A tablet sits in a frame on a serving robot's chest. This part closes the frame from behind and carries it on a mount.

Datum: the screen's centre, on the mount's face.

- Mount: four M4 threads on a 75 x 75 mm square, facing the guest. Its body is 89 mm square.
- Frame: 254 x 158 mm outside, corner radius 6 mm, with M3 threads on a 245 x 110 mm rectangle, open to the back.
- Tablet: its back lies 3 mm in front of this part's front face. Foam round its border fills that gap.
- The tablet's lead and plug pass back through the centre, 14 mm clear.
- Load: a guest presses with 30 N at the screen's edge. The whole screen weighs 0.8 kg.
- The edge is visible from the side.
- 200 a year.

With every interface in parallel planes, a flat plate is enough: white ABS sheet, 3 mm thick, routed to the frame's outline. It needs no tool and no paint. A laser would melt and discolour the edge that shows, and its fumes from ABS contain hydrogen cyanide.

The thickness follows from the press at the edge. That edge stands 89.5 mm outside the mount's screws, so 30 N bends the plate with 2690 N mm. Through the mount's holes 149 mm of width is left, with a section modulus of 149 x 9 / 6 = 224 mm³, which gives 12 MPa. That is well within ABS, before counting the frame's help.

The plate is screwed to the mount first, through 4.5 mm holes. Button heads 2.2 mm high fit in the 3 mm behind the tablet. The frame follows, held from behind by M3 screws through 3.4 mm holes. A 14 mm hole in the middle lets the lead through.

The part in FreeCAD (millimetres):

```python
"""Screen back."""

import FreeCAD as App
import Part
from FreeCAD import Vector

CLEAR = {3: 3.4, 4: 4.5, 5: 5.5, 6: 6.6, 8: 8.2}  # holes that screws pass through
SCREEN_LEAD = 14
SCREEN_W, SCREEN_H, SCREEN_R = 254, 158, 6
BACK_T = 3
BEZEL_SCREWS = (245, 110)
VESA = 75  # VESA 75 pattern, four M4


def grid(dx, dy):
    """Centres of a 2 x 2 pattern around the origin."""
    return [Vector(x, y, 0) for x in (-dx / 2, dx / 2) for y in (-dy / 2, dy / 2)]


back = Part.makeBox(SCREEN_W, SCREEN_H, BACK_T, Vector(-SCREEN_W / 2, -SCREEN_H / 2, 0))
corners = [e for e in back.Edges if e.BoundBox.ZLength > BACK_T / 2]
back = back.makeFillet(SCREEN_R, corners)

holes = [Part.makeCylinder(SCREEN_LEAD / 2, BACK_T)]
holes += [Part.makeCylinder(CLEAR[3] / 2, BACK_T, p) for p in grid(*BEZEL_SCREWS)]
holes += [Part.makeCylinder(CLEAR[4] / 2, BACK_T, p) for p in grid(VESA, VESA)]

result = back.cut(holes)
Part.show(result)
```
